Under the slewing reducer of a welding arm, a motor drives through a bevel pair. We need the housing that closes this grease room and carries the motor. Datum: the reducer's lower face on its vertical axis, z up.

- Reducer: Ø238 bore, in which its output turns from z 6 up; seven M6 threads at radius 129, at 0°, ±48°, ±96° and ±144°; O-ring in its face.
- Motor: lies at 180°, axis at z −88, mounting face 105 out. 130 square, 14 kg, Ø110 × 6 spigot, O-ring 111 × 2, four M8 on Ø145, peak 33 N m. Its Ø66 pinion comes in with it.
- Wheel: Ø123, down to z −69.
- A Ø45 sleeve turns on the axis down to z −92, in a 45 × 60 × 8 lip seal.
- Grease comes from below through an M10 hose end.

Stay within radius 150 and above z −155. Yearly need: 300.

A round room, a tunnel crossing it and a motor pad at right angles suit a casting. At 300 a year that means sand, in A356-T6, with the faces and seats machined.

The room is Ø134, which leaves 5.5 mm round the wheel, with 9 mm walls. Its floor lies at z −73, 4 mm under the teeth, and holds the seal in a Ø60 seat, 8 deep. The tunnel is Ø76, so the pinion passes through with 5 mm to spare. The motor pad is 128 wide, 131 high at its middle and 23 deep, with a recess for the O-ring ahead of the Ø110 register.

On top, a Ø237.96 spigot, 4 high, centres the case in the reducer. The seven screws go in from below through a Ø272 flange. They leave a gap of 72° over the motor, which would block a key there. The M10 grease thread opens into the room 54 mm from the axis, opposite the motor.

The model, in build123d:

```python
"""Gear case. The origin lies on the reducer's axis, 160 mm below its lower face, which is the brief's datum; z is up, and the motor lies toward -x."""

from functools import cache
from math import cos, radians, sin, tan
from typing import NamedTuple
from build123d import *

STOCK = 3
LEAD = 0.5
PLAY = 0.02
X, Y, Z = Vector(1, 0, 0), Vector(0, 1, 0), Vector(0, 0, 1)
WORLD = Location()


def facing(axis, x=0, y=0, z=0):
    """A place whose z runs along one of the main axes."""
    return Plane((x, y, z), x_dir=Y if abs(axis.X) > 0.5 else X, z_dir=axis).location


def point(place, x=0, y=0, z=0):
    return (place * Pos(x, y, z)).position


def way(place, direction=Z):
    return point(place, *direction) - place.position


def polar(r, angle, u=0, v=0):
    return u + r * cos(radians(angle)), v + r * sin(radians(angle))


def circle_of(count, r, z, start=0):
    return [Vector(*polar(r, start + 360 * k / count), z) for k in range(count)]


PITCH = {3: 0.5, 4: 0.7, 5: 0.8, 6: 1, 8: 1.25, 10: 1.5, 12: 1.75, 16: 2}
CLEARANCE = {3: 3.4, 4: 4.5, 5: 5.5, 6: 6.6, 8: 9, 10: 11, 12: 13.5, 16: 17.5}
COUNTERBORE = {3: 6.5, 4: 8, 5: 10, 6: 11, 8: 15, 10: 18, 12: 20, 16: 26}


class Cut(NamedTuple):
    """Round features of one size. They start at points and go in against axis.
    kind: drill, tap, ream, sink, flat (flat floor), seat (a fit), face; cored: the hole that is there; island: what stays; fine: a fine thread's pitch."""
    name: str
    kind: str
    points: list
    axis: Vector
    d: float
    depth: float
    through: bool = False
    cored: float = 0
    island: float = 0
    cone: int = 140
    fine: float = 0

    def moved(self, place):
        return self._replace(points=[point(place, *p) for p in self.points], axis=way(place, self.axis))

    @property
    def pitch(self):
        return self.fine or PITCH.get(self.d, 0)

    @property
    def drilled(self):
        return self.depth + (0 if self.through else {"tap": 2 * self.pitch, "ream": 1}.get(self.kind, 0))

    @property
    def pilot(self):
        return round(self.d - {"tap": self.pitch, "ream": 0.2 if self.d <= 13 else 0.5}.get(self.kind, 0) + 0.001, 1)

    @property
    def threads(self):
        return [{"male": False, "d": self.d, "pitch": self.pitch, "from": tuple(p), "to": tuple(p - self.axis * self.depth)} for p in self.points]


class Screws(NamedTuple):
    """Screws whose heads bear at points. grip: what they clamp; sink: the counterbore over the head's seat."""
    name: str
    d: int
    length: int
    points: list
    grip: float
    sink: float = 0
    axis: Vector = Z
    standard: str = "ISO4762"
    through: bool = False

    def moved(self, place):
        return self._replace(points=[point(place, *p) for p in self.points], axis=way(place, self.axis))

    @property
    def places(self):
        return [Plane(p, z_dir=self.axis).location for p in self.points]

    @property
    def holes(self):
        return Cut(self.name + " holes", "drill", self.points, self.axis, CLEARANCE[self.d], self.grip, True)

    @property
    def seats(self):
        if self.standard == "ISO10642":
            return Cut(self.name + " countersinks", "sink", self.points, self.axis, 2.25 * self.d, 1.125 * self.d)
        return Cut(self.name + " seats", "flat", [p + self.axis * self.sink for p in self.points], self.axis, COUNTERBORE[self.d], self.sink)

    @property
    def tapped(self):
        depth = round(self.length - self.grip + 1.5 * PITCH[self.d] + 0.5)
        return Cut(self.name + " threads", "tap", [p - self.axis * self.grip for p in self.points], self.axis, self.d, depth)

    def tapped_through(self, wall):
        return self.tapped._replace(depth=wall, through=True)


def outline(corners, plane=Plane.XY):
    """A face through corners (u, v), or (u, v, radius) where they are rounded."""
    with BuildSketch() as flat:
        Polygon(*[c[:2] for c in corners], align=None)
        for u, v, radius in (c for c in corners if len(c) > 2):
            fillet(flat.vertices().sort_by_distance((u, v, 0))[0], radius)
    return plane * flat.sketch


def side(y):
    """The plane at y in which (u, v) is (x, z)."""
    return Plane.XZ.offset(-y)


def both_sides(half):
    """The whole of an outline that is symmetric about v = 0."""
    return half + [(c[0], -c[1], *c[2:]) for c in reversed(half) if c[1]]


def spin(profile, place=WORLD, mode=Mode.ADD):
    """Revolves corners (r, z) about the z of place."""
    return revolve(place * outline(profile, Plane.XZ), Axis(place.position, way(place)), mode=mode)


def tube(inner, outer, low, high):
    return [(inner, low), (outer, low), (outer, high), (inner, high)]


def cutter(cut):
    r, depth = cut.d / 2, cut.depth
    if cut.kind == "sink":
        profile = [(0, 0), (0, -depth), (r, 0)]
    elif cut.island:
        profile = [(cut.island / 2 - LEAD, 0), (cut.island / 2, -LEAD), (cut.island / 2, -depth), (r, -depth), (r, 0)]
    else:
        mouth = [(r, -LEAD), (r + LEAD, 0)] if cut.kind == "seat" else [(r, 0)]
        floor = [(0, -depth), (r, -depth)]
        if cut.kind in ("drill", "tap", "ream") and not cut.through:
            tip = [(0, -cut.drilled - cut.pilot / 2 / tan(radians(cut.cone / 2))), (cut.pilot / 2, -cut.drilled)]
            floor = tip if cut.kind == "drill" else tip + [(cut.pilot / 2, -depth), (r, -depth)]
        profile = [(0, 0), *floor, *mouth]
    with BuildPart() as tool:
        spin(profile)
    return tool.part


def machine(*cuts):
    for cut in cuts:
        tool = cutter(cut)
        with Locations(*[Plane(p, z_dir=cut.axis).location for p in cut.points]):
            add(tool, mode=Mode.SUBTRACT)


def bar(x0, x1, y0, y1, z0, z1, mode=Mode.ADD):
    with Locations(((x0 + x1) / 2, (y0 + y1) / 2, (z0 + z1) / 2)):
        Box(abs(x1 - x0), abs(y1 - y0), abs(z1 - z0), mode=mode)


def drafted(corners, height, mode=Mode.ADD, parting=Plane.XY):
    """An outline drawn out to both sides of a parting plane, with draft."""
    with BuildPart(mode=Mode.PRIVATE) as both:
        for direction in (parting.z_dir, -parting.z_dir):
            extrude(outline(corners, parting), height, dir=direction, taper=1.2)
    add(both.part, mode=mode)


def ridge(out, at, pull=Z, stock=STOCK):
    """Leaves stock, with draft from the parting, on the end face that looks along out and is machined to at."""
    top, drop = stock - 0.2, 200 * tan(radians(1))
    extrude(outline([(-200, top - drop), (0, top), (200, top - drop), (200, 20), (-200, 20)], Plane(at, x_dir=pull, z_dir=pull.cross(out))), 200, both=True, mode=Mode.SUBTRACT)


def face(name, at, axis, d, cored=0, island=0, stock=STOCK):
    """Takes the stock off a face that ends up at the point at."""
    return Cut(name, "face", [Vector(at) + axis * stock], axis, d, stock, cored=cored, island=island)


def seat(name, at, axis, d, depth, cored=0, through=False, kind="seat"):
    return Cut(name, kind, [Vector(at)], axis, d, depth, through, cored)


class Motor(NamedTuple):
    name: str
    side: int
    length: int
    flat: int  # half the width of a side between the corner flutes
    flange: int
    spigot: float
    spigot_height: int
    bolt_circle: int
    bolt: int
    bolt_length: int
    shaft: int
    shaft_length: int
    plug: int
    cord: float  # of the O-ring round the spigot
    grams: int

    @property
    def screws(self):
        return Screws(f"Motor {self.side} screw", self.bolt, self.bolt_length, circle_of(4, self.bolt_circle / 2, -self.flange, 45), self.flange, axis=-Z)

    @property
    def o_ring(self):
        return round(self.spigot) + 1

    @property
    def shoulder(self):
        """Its radius, and its height over the flange."""
        return self.shaft / 2 + 3, self.spigot_height + 1

    def mounting(self, place, cored):
        """What a housing needs for it: a recess for the O-ring, the spigot's register and four threads."""
        recess = SQUEEZE * self.cord
        return [cut.moved(place) for cut in (seat("O-ring recess", (0, 0, 0), -Z, self.o_ring + 2.4 * self.cord, recess, cored, kind="flat"),
                                             seat("Motor register", (0, 0, recess), -Z, self.spigot, self.spigot_height, cored), self.screws.tapped)]

    def plugs(self, to_rear=False):
        """The places of the power plug and the encoder plug."""
        return [Pos(hand * 0.12 * self.side, self.side / 2, 1.5 * self.plug - self.length) * Rot(0, 180 * to_rear, 0) for hand in (-1, 1)]


FITTED = "with 24 V brake, absolute encoder, thermal protector, oil seal and plugs for its peak current"
MOTOR_130 = Motor(f"AC servo motor 130 frame 400 V 4 kW 12.7 N m {FITTED}", 130, 230, 35, 13, 110, 6, 145, 8, 25, 24, 55, 16, 2, 14000)
SQUEEZE = 0.75


class Reducer(NamedTuple):
    name: str
    ratio: int
    body: float  # radii
    flange: float
    bore: float
    output: float
    low: int  # heights
    flange_top: int
    top: int
    face: int
    shaft: int  # input: diameter, bore, from, to
    hollow: int
    shaft_low: int
    shaft_top: int
    case_screws: Screws
    output_screws: Screws
    grams: int
    shoulder: int = 0  # the height on the input against which its gear is set

    @property
    def journal(self):
        return self.shaft / 2 + 3 * bool(self.shoulder)

    @property
    def races(self):
        """The section of the two main bearings, and where they stand."""
        return round(self.bore / 9), (self.low + 7, self.low + round(0.6 * (self.top - self.low)))

    @property
    def input_race(self):
        """The ring by which the input runs in the output."""
        return self.journal + 2, self.shaft_top - 14, self.shaft_top - 8

    @property
    def o_ring(self):
        return round(2 * self.body) + 2


RV1 = Reducer("hollow cycloidal reducer size 200, 88:1, 1960 N m", 88, 142, 166, 119, 119, -70, 20, 20, 26, 64, 50, -130, 10,
              Screws("J1 case screw", 12, 30, circle_of(16, 158, 10), 10, 10),
              Screws("J1 output screw", 12, 100, circle_of(12, 92, -51, 15), 77, 13, -Z), 48000, -101)
RING_TOP = 230
AT_RV1 = Pos(0, 0, RING_TOP)  # where the flange of the reducer's case seats
GEAR_CASE_SCREWS = Screws("Gear case screw", 6, 25, [Vector(*polar(129, 48 * k), RV1.low - 12) for k in range(-3, 4)], 12, 4, -Z)
J1_MOTOR_X, J1_MOTOR_Z = -105, 72
AT_MOTOR1 = facing(X, J1_MOTOR_X, z=J1_MOTOR_Z) * Rot(0, 0, 90)
CASE_TOP, CASE_FLOOR, CASE_BOTTOM, CASE_ROOM = RING_TOP + RV1.low, 87, 72, 67
SEAL = (45, 60, 8)
CASE_FACE = [face("Spigot face", (0, 0, CASE_TOP + 4), Z, 250, 2 * CASE_ROOM, stock=4.5), seat("Seal seat", (0, 0, CASE_FLOOR), Z, SEAL[1], SEAL[2], 50),
             face("Flange and spigot", (0, 0, CASE_TOP), Z, 280, island=2 * (RV1.bore - PLAY), stock=4),
             GEAR_CASE_SCREWS.moved(AT_RV1).holes._replace(points=[p + Z * 12 for p in GEAR_CASE_SCREWS.moved(AT_RV1).points], axis=Z, depth=18)]
CASE_INLET = Cut("Grease inlet thread", "tap", [Vector(54, 0, CASE_FLOOR - 12)], -Z, 10, 14, True)
CASE_UNDER = [GEAR_CASE_SCREWS.moved(AT_RV1).seats._replace(d=12, points=[p - Z * 6 for p in GEAR_CASE_SCREWS.moved(AT_RV1).points], depth=6), CASE_INLET]
CASE_MOTOR = [face("Motor face", AT_MOTOR1.position, -X, 130, 80), *MOTOR_130.mounting(AT_MOTOR1, 76)]
CASE_PAD = 65


@cache
def gear_case_skin():
    with BuildPart() as p:
        spin([(0, CASE_BOTTOM - 1.5), (35, CASE_BOTTOM), (37, CASE_FLOOR - 13), (CASE_ROOM + 9, CASE_FLOOR - 9, 10), (CASE_ROOM + 9, CASE_TOP - 8),
              (RV1.bore + 3, CASE_TOP - 8), (RV1.bore + 2, CASE_TOP + 9), (0, CASE_TOP + 9)])
        ridge(Z, (0, 0, CASE_TOP + 4), Y, 4.5)
        with BuildPart(mode=Mode.PRIVATE) as flange:
            spin(tube(0, 136, CASE_TOP - 20, CASE_TOP + 5))
            ridge(Z, (0, 0, CASE_TOP), Y, 4.1)
            ridge(-Z, (0, 0, CASE_TOP - 13), Y, 4.1)
        add(flange.part)
        spin([(0, J1_MOTOR_X + 5), (46, J1_MOTOR_X + 5), (46, -32.5, 8), (0, -30)], facing(X, z=J1_MOTOR_Z))
        with BuildPart(mode=Mode.PRIVATE) as pad:
            corners = both_sides([(CASE_PAD - 1, CASE_PAD - 1, 10), (0, CASE_PAD + 0.5), (1 - CASE_PAD, CASE_PAD - 1, 10)])
            extrude(outline([(c[0], c[1] + J1_MOTOR_Z, *c[2:]) for c in corners], Plane.YZ.offset(J1_MOTOR_X - 5)), 40, dir=X)
            drafted([(J1_MOTOR_X - STOCK + 0.1, 0), (J1_MOTOR_X + 23, 0), (J1_MOTOR_X + 23, CASE_TOP), (J1_MOTOR_X - STOCK + 0.1, CASE_TOP)], CASE_PAD, Mode.INTERSECT, side(0))
        add(pad.part)
    return p.part


@cache
def gear_case_core():
    with BuildPart() as p:
        spin([(0, CASE_BOTTOM - 32), (25, CASE_BOTTOM - 31), (25, CASE_FLOOR), (CASE_ROOM, CASE_FLOOR, 4), (CASE_ROOM, CASE_TOP + 35), (0, CASE_TOP + 37)])
        spin([(0, J1_MOTOR_X - 36), (38, J1_MOTOR_X - 35), (38, -38, 4), (0, -38)], facing(X, z=J1_MOTOR_Z))
    return p.part


@cache
def make_gear_case():
    with BuildPart() as p:
        add(gear_case_skin())
        add(gear_case_core(), mode=Mode.SUBTRACT)
        machine(*CASE_FACE, *CASE_UNDER, *CASE_MOTOR)
        bar(J1_MOTOR_X - 5, J1_MOTOR_X, -CASE_PAD, CASE_PAD, 0, J1_MOTOR_Z + CASE_PAD + 1, Mode.SUBTRACT)
    return p.part


result = make_gear_case()
```
